- Carries the rubber buffer at one end of a carriage's travel along a granite bridge. The same part should serve both ends.
- Measure x outward from the middle of the travel, y back from the bridge's front, z up from its underside.
- It sits in a groove: back wall at y 53, floor at z 202, roof at z 265. The stone ends at x 572 on the shorter side. The carriage runs just in front of y 0.
- The back wall has eight M8 threads, 20 deep: x 459, 489, 519 and 549, at z 217 and 247.
- The buffer's back lies at x 447, its axis at y 25, z 232. It is 40 high and 19 wide, with an M5 stud 14 long and a coupling nut, 8 across flats and 20 long.
- A hit brings at most 18 J over a 16 stroke: about 2 x 18 / 0.016 = 2,250 N at the peak.
- 24 a year, for a clean room.

This block turns a blow along the bridge into friction on the stone. Shared by eight screws at a friction of 0.15, 2,250 N needs 2,250 / (8 x 0.15) = 1.9 kN of clamping from each, which is modest for M8.

The buffer's axis lies 28 mm off the wall, so the blow also tips the block with 63 N m. A base 120 mm long, with screws over 90 mm of it, resists that. At 35 mm thick the block encloses the stud, and its front stays 18 mm behind the bridge's. It is 56 mm high in a groove of 63.

The coupling nut drops into a slot milled from the front, behind a 4 mm web. The stud pulls against that web, so no thread is needed in the aluminium. The blow itself goes straight into the end face.

Everything is symmetrical about mid height, so the block turns over for the other end. It is milled from 6061 and anodised.

The model, in CadQuery:

```python
"""Stop block. From its inner end along x; y = 0 is its front, z = 0 its mid height."""

import cadquery as cq

SIDES = (-1, 1)
CLEAR = {2: 2.4, 3: 3.4, 4: 4.5, 5: 5.5, 6: 6.6, 8: 9, 10: 11, 12: 13.5}
COUNTERBORE = {2: 4.4, 3: 6, 4: 8, 5: 9.5, 6: 11, 8: 14, 10: 18, 12: 20}
UPPER_WALL = 53
BLOCK = (120, 35, 56)
BLOCK_SEAT = 15
BLOCK_SCREWS = [(12 + 30 * k, s * 15) for k in range(4) for s in SIDES]
BUFFER_AXIS_Y = 25
BUFFER_Y = BUFFER_AXIS_Y - UPPER_WALL + BLOCK[1]  # behind the block's front

pocket = (
    cq.Workplane("XY", origin=(4, 0, 0))
    .box(25 - 4, BUFFER_Y + 4.5, 12, centered=(False, False, True))
    .edges("|Y")
    .fillet(1.5)
)
buffer_hole = cq.Workplane("YZ").center(BUFFER_Y, 0).circle(CLEAR[5] / 2).extrude(5)

stop = (
    cq.Workplane("XY")
    .box(*BLOCK, centered=(False, False, True))
    .faces("<Y")
    .workplane(origin=(0, 0, 0))
    .pushPoints(BLOCK_SCREWS)
    .cboreHole(CLEAR[8], COUNTERBORE[8], BLOCK_SEAT)
    .cut(pocket)
    .cut(buffer_hole)
)

result = stop
```
